- Needed: 5,000 a year of a finger-turned dial that sets the units digit, 0 to 9, on a hand-held pipette, at 36° a digit.
- Heights are from the mid-plane of its finger rim. The rim runs in a handle slot 2.6 mm high and 24 mm across; the next dial starts at 9.5 mm.
- It must turn a cam that slides along the axis inside it. The cam is 13.3 mm across and 12.6 mm long, with two opposite full-length keys, 1.6 mm wide and 14.9 mm over both. Its lower end moves between −3.1 and 7.1 mm.
- A second cam, also 14.9 mm across, rises from below to 5.3 mm and must turn freely.
- Digits are read at 4 mm, inside a 9.5 mm radius. Above 6.65 mm, saddles leave 9.25 mm.
- A sprung 2 mm ball marks each digit at 7.25 mm, opposite the digit that is read. At 0 the cam's keys lie square to the ball's travel.
- A lock pin, 1.6 × 1.2 mm, enters 1.6 mm from below, 9.7 mm from the axis. Seen from above it stands 25° clockwise of the ball, with its 1.2 mm sides parallel to the ball's travel.
- Torque up to 20 N·mm, at 15 to 40 °C.

The dial has to drive one cam through 10.2 mm of sliding and stay clear of another. Its bore therefore has two widths.

- A ring with a 13.5 mm bore and two keyways, 1.9 mm wide, fills only the top, from 6 to 9.2 mm. With the cam at its highest, 2.1 mm of key is still engaged. A ring at the rim's height would have lost it.
- Below the ring the bore is 15.4 mm, so the second cam's keys turn inside it, and that cam stops 0.7 mm short of the ring.
- The drum is 18.2 mm across. Ten notches, 0.65 mm deep, start above the digits, so the ball never runs on the print.
- Ten holes, 1.9 × 1.5 mm, leave the lock pin 0.15 mm a side. Between digits the solid rim bars it.
- The rim is 23.4 mm across, with 60 ribs.

It is moulded in PC, which shrinks little and evenly, so the drum stays round.

CAD program (build123d, mm):

```python
"""Units dial."""

import math
from build123d import *

DRAFT = 0.6
DIAL_PITCH, DIAL_R, DIAL_T, DIAL_RIBS, DRUM_R, DIAL_PLAY = 10.5, 11.7, 2, 60, 9.1, 0.3
DRUM_TOP = DIAL_PITCH - DIAL_T / 2 - DIAL_PLAY
CLICK = 36
NOTCH = 0.65
TRACK_Z = 6.35
DIAL_BORE_R = 7.7
CAM_R = 6.6
KEY_RINGS = {"tenths": (-DIAL_T / 2, 5), "units": (6, DRUM_TOP)}
LOCK_X = 4.1
LOCK_T = 1.6
LOCK_R = 9.7


def revolved(*outline):
    """A body of revolution about Z from (radius, z) corners."""
    with BuildPart() as body:
        with BuildSketch(Plane.XZ):
            Polygon(*outline, align=None)
        revolve(axis=Axis.Z)
    return body.part


def polar(radius, angle):
    return radius * math.cos(math.radians(angle)), radius * math.sin(math.radians(angle))


def wheel(click, top):
    """A dial's ribbed rim and digit drum, with a detent notch above each digit and a hole for the lock."""
    half, count = DIAL_T / 2, 360 // click
    with BuildPart() as body:
        with BuildSketch():
            Polygon(*[polar(DIAL_R - 0.4 * (k % 2), k * 180 / DIAL_RIBS) for k in range(2 * DIAL_RIBS)], align=None)
        extrude(amount=half, both=True)
        with BuildPart():
            add(revolved((0, half), (DRUM_R + 0.04, half), (DRUM_R - 0.06, top), (0, top)))
            with BuildSketch(Plane.XY.offset(TRACK_Z) * Rot(0, -0.7, 0), mode=Mode.PRIVATE) as vee:
                Polygon((0, 0), polar(2, -60), polar(2, 60), align=None)
            notch = extrude(vee.sketch, amount=top, mode=Mode.PRIVATE)
            with PolarLocations(DRUM_R - NOTCH, count, 90):
                add(notch, mode=Mode.SUBTRACT)
        with BuildSketch(Plane.XY.offset(-half)):
            with PolarLocations(0, count):
                with Locations((LOCK_X, math.sqrt(LOCK_R**2 - LOCK_X**2))):
                    Rectangle(LOCK_T + 0.3, 1.5)
        extrude(amount=DIAL_T, mode=Mode.SUBTRACT)
    return body.part


def make_dial(key_from, key_to):
    """A dial whose bore narrows between two heights to a ring with keyways for its cam."""
    bore, ring, half = DIAL_BORE_R, CAM_R + 0.15, DIAL_T / 2
    with BuildPart() as part:
        add(wheel(CLICK, DRUM_TOP))
        add(revolved((0, -half), (ring + 0.1, -half), (ring, DRUM_TOP), (0, DRUM_TOP)), mode=Mode.SUBTRACT)
        for near, far in ((key_from, -half), (key_to, DRUM_TOP)):
            if near != far:
                add(revolved((0, near), (bore, near), (bore + 0.08, far), (0, far)), mode=Mode.SUBTRACT)
        with BuildSketch(Plane.XY.offset(key_from)):
            Rectangle(2 * bore - 0.14, 1.9)
        extrude(amount=key_to - key_from, taper=DRAFT, mode=Mode.SUBTRACT)
    return part.part


result = make_dial(*KEY_RINGS['units'])
```
